- Fixes one end of a round grab rail to the top of a tugger robot. Staff push and lift the robot by it.
- Datum: robot's centre; z = 0 is the metal ring that the foot stands on.
- The rail is stainless steel, 12 mm thick. Its end lies along x at y = 112, from x = 200 outward, and its grip runs across at x = 308.
- M6 threads in the deck below at (204, 90) and (228, 90); the screws pass through the ring.
- A sheet guard stands inboard, up to x = 185.
- A person may lift at the grip with 300 N, shared by the rail's two ends.
- Bare hands touch it; indoors.
- 400 a year, for left and right, front and back.

Stainless 304 matches the rail, so the two can be welded and left unpainted where hands wear them. The foot is a flat 4.76 mm plate, laser cut to 69 × 40 mm with 5 mm corners. It has no top or bottom, so turning it over gives the opposite hand. The laser leaves sharp edges, and bare hands reach them, so the whole outline is chamfered by 0.5 mm, on both faces, before the foot is welded. The holes' rims are left alone: they lie under the screws' heads and on the ring.

The rail lies on it for 62 mm, from x = 200 to 262, which gives long weld seams. The plate reaches 2 mm past the rail on the outer side, 1.5 mm of it flat, so there is an edge to weld on. The two 6.6 mm holes are 22 mm from the rail's axis, which leaves 11 mm between a screw's head and the rail.

Lifting puts 150 N on each foot, 80 mm outside the outer screw: 12 N m. Through that hole the plate alone would see 96 MPa, and the welded rail shares it.

The model, in build123d:

```python
"""Handle foot, drawn about the plate's middle: the ring that it stands on lies at z = -T5 / 2."""

from build123d import *

T5 = 4.76
CLEAR = {2: 2.4, 3: 3.4, 4: 4.5, 5: 5.5, 6: 6.6, 8: 9}  # ISO 273 clearance holes
HANDLE_Y = 112
HANDLE_SCREWS = [(204, 90), (228, 90)]
EDGE_BREAK = 0.5  # chamfer for bare hands, cut before welding


def outline(points, radius=0):
    """A polygon as a face, with one radius for all corners or one for each."""
    face = Face(Wire.make_polygon(points))
    for point, r in zip(points, radius if isinstance(radius, list) else [radius] * len(points)):
        if r:
            face = face.fillet_2d(r, [face.vertices().sort_by_distance((*point, 0))[0]])
    return face if face.normal_at().Z > 0 else -face


def holes(d, points, plane=Plane.XY):
    """Through holes in the piece being built."""
    with Locations(plane), Locations(*points):
        Hole(d / 2, 2000)


with BuildPart() as foot:
    extrude(outline([(193, 80), (262, 80), (262, HANDLE_Y + 8), (193, HANDLE_Y + 8)], 5), T5 / 2, both=True)
    bottom, *_, top = foot.edges().group_by(Axis.Z)
    chamfer(bottom + top, EDGE_BREAK)  # the outline only: the holes come after it
    holes(CLEAR[6], HANDLE_SCREWS)

result = foot.part
```
